A ruby ball of 4 mm closes on this ring to hold back 275 bar in a pump's check valve, and lifts off again up to 127 times a minute. The ring is pressed into a titanium recess 6.5 mm across and 2 mm deep, flush with its mouth, where a PEEK gasket bears on it; the ball sits on the inner side, in a chamber 5.2 mm across. Solvent flows through at up to 10.5 mL/s on the suction stroke, as water, methanol, acetonitrile or ethanol. Two go into each pump, so 1,200 a year.

Sealing without a soft lip means a very smooth, very hard line of contact, so I take sapphire, ground and lapped, against the ruby ball. It also ignores all four solvents. The shape stays a plain disc, 6.52 mm across and 2 mm thick, because that is what grinding does well; the extra 0.02 mm holds it in the recess. It also makes the ring 0.01 mm a side too large for the hole, so a square edge going in first could chip, or shave titanium into the valve. The outer edge on the ball's side, which enters first, therefore has a ground chamfer of 0.2 mm at 45 degrees: the ring starts into the hole at 6.12 mm across, and 1.8 mm of its thickness is left to grip. A 3 mm bore keeps the suction flow to about 1.5 m/s. The mouth opens to 3.8 mm in a 60 degree cone, and the ball touches that cone on a circle of 3.46 mm, between bore and rim, so it never rides on a sharp edge that could chip. At 275 bar the ball is pressed on with 27.5 x 9.4 = 260 N. That load goes into the gasket behind; the flat face round the mouth only sets the ring's depth in the recess.

The model, in build123d:

```python
"""Valve seat."""

from build123d import *

VALVE_SEAT = (6.5, 2)
SEAT_BORE = 3
SEAT_MOUTH = 3.8
SEAT_ANGLE = 60
SEAT_LEAD = 0.2  # ground at 45 degrees on the edge that enters the recess first
SEAT_FIT = VALVE_SEAT[0] + 0.02
UP = (Align.CENTER, Align.CENTER, Align.MIN)


def steps(*rounds, z=0, mode=Mode.ADD):
    """Cylinders end to end along z, each as diameter and length."""
    for d, length in rounds:
        with Locations((0, 0, z)):
            Cylinder(d / 2, length, align=UP, mode=mode)
        z += length


with BuildPart() as seat:
    steps((SEAT_FIT, VALVE_SEAT[1]))
    chamfer(seat.edges().group_by(Axis.Z)[-1], SEAT_LEAD)
    with Locations((0, 0, VALVE_SEAT[1])):
        CounterSinkHole(SEAT_BORE / 2, SEAT_MOUTH / 2, counter_sink_angle=SEAT_ANGLE)

result = seat.part
```
